- What it does: drives the output wheel of a strong small servo, and carries the wheel that drives it.
- Datum: its lower thrust face, z = 0, a steel shim 3.5 mm across. The upper thrust face is at z = 7.05.
- It turns on a hardened 2.00 mm pin, greased, at up to 460 rpm.
- Output wheel: 32 teeth, module 0.5, 20 degrees, shift -0.4, at 10.5 mm centres, from z = 0 to 4.3. Reduction 3.2:1.
- Carried wheel: 2.45 mm thick, above the output wheel. Its hole can be broached to any tooth form.
- A round hub of 9.4 mm turns beside the pinion, up to z = 4.3, at 8.4 mm centres.
- Stall: 0.82 N·m in, 306 N at the output teeth.
- Yearly need: 3,000.

Centres of 10.5 mm and 3.2:1 at module 0.5 give ten teeth. A shift of +0.4 thickens their roots and balances the wheel's -0.4. At stall the root sees about 306 / (4.3 × 0.5 × 0.29) = 490 MPa, so the pinion is hobbed from 420 stainless steel and hardened.

It is 6.95 mm long, which leaves 0.1 mm of end float. The top 2.45 mm of the teeth is turned down from 6.4 to 5.7 mm. That makes a seat for the wheel with a shoulder under it, and the same teeth carry the torque. The 4.5 mm of full teeth below cover the output wheel's whole face.

The bore is 2.03 mm, reamed before hardening because our shop grinds no bore this small; the clearance allows for that. It leaves 1.06 mm of wall under the tooth roots. Small chamfers at both ends of the bore help it onto the pin.

The part in CadQuery (millimetres):

```python
"""Pinion 3, drawn upside down: z = 0 is its seat end, which is the top in the brief."""

from math import acos, cos, pi, radians, sin, tan
import cadquery as cq


class Gear:
    def __init__(self, module, teeth, shift, backlash):
        self.module = module
        self.teeth = teeth
        self.shift = shift
        self.backlash = backlash


lead_in = 0.3
pressure_angle = 20
shift = 0.4
pinion_3 = Gear(0.5, 10, shift, 0)
wheel_3_width = 2.45
pinion_3_length = 6.95
seat_3_d = 5.7
gear_chamfer = 0.1
gear_bore = 2.03


def polar(r, angle):
    return r * cos(angle), r * sin(angle)


def tip_d(gear):
    return gear.module * (gear.teeth + 2 + 2 * gear.shift)


def root_d(gear):
    return tip_d(gear) - 4.5 * gear.module


def base_d(gear):
    return gear.module * gear.teeth * cos(radians(pressure_angle))


def half_tooth(gear, r):
    """Half the angle that an involute tooth fills at radius r, in radians."""
    pressure, roll = radians(pressure_angle), acos(min(base_d(gear) / 2 / r, 1))
    thickness = gear.module * (pi / 2 + 2 * gear.shift * tan(pressure)) - gear.backlash
    return thickness / (gear.module * gear.teeth) + tan(pressure) - pressure - tan(roll) + roll


def tooth_gap(gear, length):
    """One gap of a gear, with a rounded root, centred on +X."""
    root, outside = root_d(gear) / 2, tip_d(gear) / 2 + 0.1 * gear.module
    start = max(base_d(gear) / 2, root + 0.3 * gear.module)
    radii = [start + (outside - start) * k / 4 for k in range(5)]
    left = [polar(r, pi / gear.teeth - half_tooth(gear, r)) for r in radii]
    right = [(x, -y) for x, y in left]
    return (
        cq.Workplane("XY")
        .moveTo(*left[0])
        .spline(left[1:], includeCurrent=True)
        .threePointArc((outside, 0), right[-1])
        .spline(right[-2::-1], includeCurrent=True)
        .threePointArc((root, 0), left[0])
        .close()
        .extrude(length)
    )


def pinion_outline(gear, length, seat_d=None, seat_length=0):
    """A pinion as turned, from its seat end up."""
    tip, c = tip_d(gear) / 2, gear_chamfer
    seat = [(seat_d / 2 - lead_in, 0), (seat_d / 2, lead_in), (seat_d / 2, seat_length), (tip, seat_length)] if seat_d else [(tip, 0)]
    return [*seat, (tip, length - c), (tip - c, length)]


def pinion(gear, length, section):
    """A turned outline (radius, height), with the gaps cut so that a tooth stands on +X."""
    part = cq.Workplane("XZ").polyline(section).close().revolve(360, (0, 0, 0), (0, 1, 0))
    gap = tooth_gap(gear, length)
    for k in range(gear.teeth):
        part = part.cut(gap.rotate((0, 0, 0), (0, 0, 1), (k + 0.5) * 360 / gear.teeth))
    return part


gear = pinion_3
length = pinion_3_length
bore = gear_bore
seat_d = seat_3_d
seat_length = wheel_3_width

r, c = bore / 2, gear_chamfer

result = pinion(gear, length, [(r, c), (r + c, 0), *pinion_outline(gear, length, seat_d, seat_length), (r + c, length), (r, length - c)])
```
